Each sprung roller lever of a robot's track swings on one fixed shaft between two side plates.

1. Inner plate: 6 mm thick, 10 mm reamed hole. The shaft stays in it when the track is opened.
2. Outer plate: 74 mm from the inner one, 6 mm thick, with a 6.6 mm hole. An M6 × 16 screw through it holds the shaft's end, and the plate must come off without disturbing the lever.
3. The lever's plastic bushes have a 10 mm bore and fill 73.4 mm of the gap. They swing through 15 degrees.
4. Up to 340 N acts at mid-span.
5. The hull stands 32 mm behind the inner plate.
6. Wash water and grit reach the shaft.
7. 1,600 a year.

Bushes that swing in wash water need a bright surface that doesn't rust, so the shaft is turned from stainless 303 and passivated. The running length is 9.88 mm in diameter, 0.12 mm under the bushes' bore. Taken as a beam on two supports, it sees 340 × 74 / 4 / 94.7 mm³ = 66 MPa.

A 10.04 mm journal presses into the inner plate. A head of 14 × 2 mm behind it stops the shaft at the right depth and keeps the outer screw from drawing it through.

The running length is exactly 74 mm, so the outer plate seats on the shaft's end and the bushes keep 0.6 mm of side play. The end has an M6 thread 15 mm deep; the screw uses 10 mm of it.

CAD program (FreeCAD, mm):

```python
"""Pivot shaft."""

import FreeCAD as App
import Part
from FreeCAD import Vector

PITCH = 1  # M6, ISO 261 coarse
CHAMFER = 0.4

PLATE_T = 6
FRAME_GAP = 74
PLATE_PRESS = 0.04
PIVOT_D, PIVOT_HEAD = 10, 2  # pressed through the inner plate
HEAD_D = 14
RAMP = 0.5
TAP, TAP_DEPTH = 6, 15


def revolved(points):
    """A solid turned about Z from its half section, with corners (radius, z)."""
    corners = [Vector(r, 0, z) for r, z in points]
    face = Part.Face(Part.makePolygon(corners + corners[:1]))
    return face.revolve(Vector(0, 0, 0), Vector(0, 0, 1), 360)


head_r = HEAD_D / 2
press_r = (PIVOT_D + PLATE_PRESS) / 2
shaft_r = (PIVOT_D - 0.12) / 2
shoulder = PIVOT_HEAD + PLATE_T
length = shoulder + FRAME_GAP

# Corners that stand out are chamfered; low steps are ramps.
shaft = revolved([
    (0, 0),
    (head_r - CHAMFER, 0),
    (head_r, CHAMFER),
    (head_r, PIVOT_HEAD - CHAMFER),
    (head_r - CHAMFER, PIVOT_HEAD),
    (press_r, PIVOT_HEAD),
    (press_r, shoulder - RAMP),
    (shaft_r, shoulder),
    (shaft_r, length - CHAMFER),
    (shaft_r - CHAMFER, length),
    (0, length),
])

# A blind hole is drilled three pitches deeper than its thread.
tap_r = TAP / 2
drill_r = (TAP - PITCH) / 2
depth = TAP_DEPTH + 3 * PITCH
hole = revolved([
    (0, length + 0.5),
    (tap_r, length + 0.5),
    (tap_r, length - TAP_DEPTH),
    (drill_r, length - TAP_DEPTH),
    (drill_r, length - depth),
    (0, length - depth - 0.6 * drill_r),
])

result = shaft.cut(hole)
Part.show(result)
```
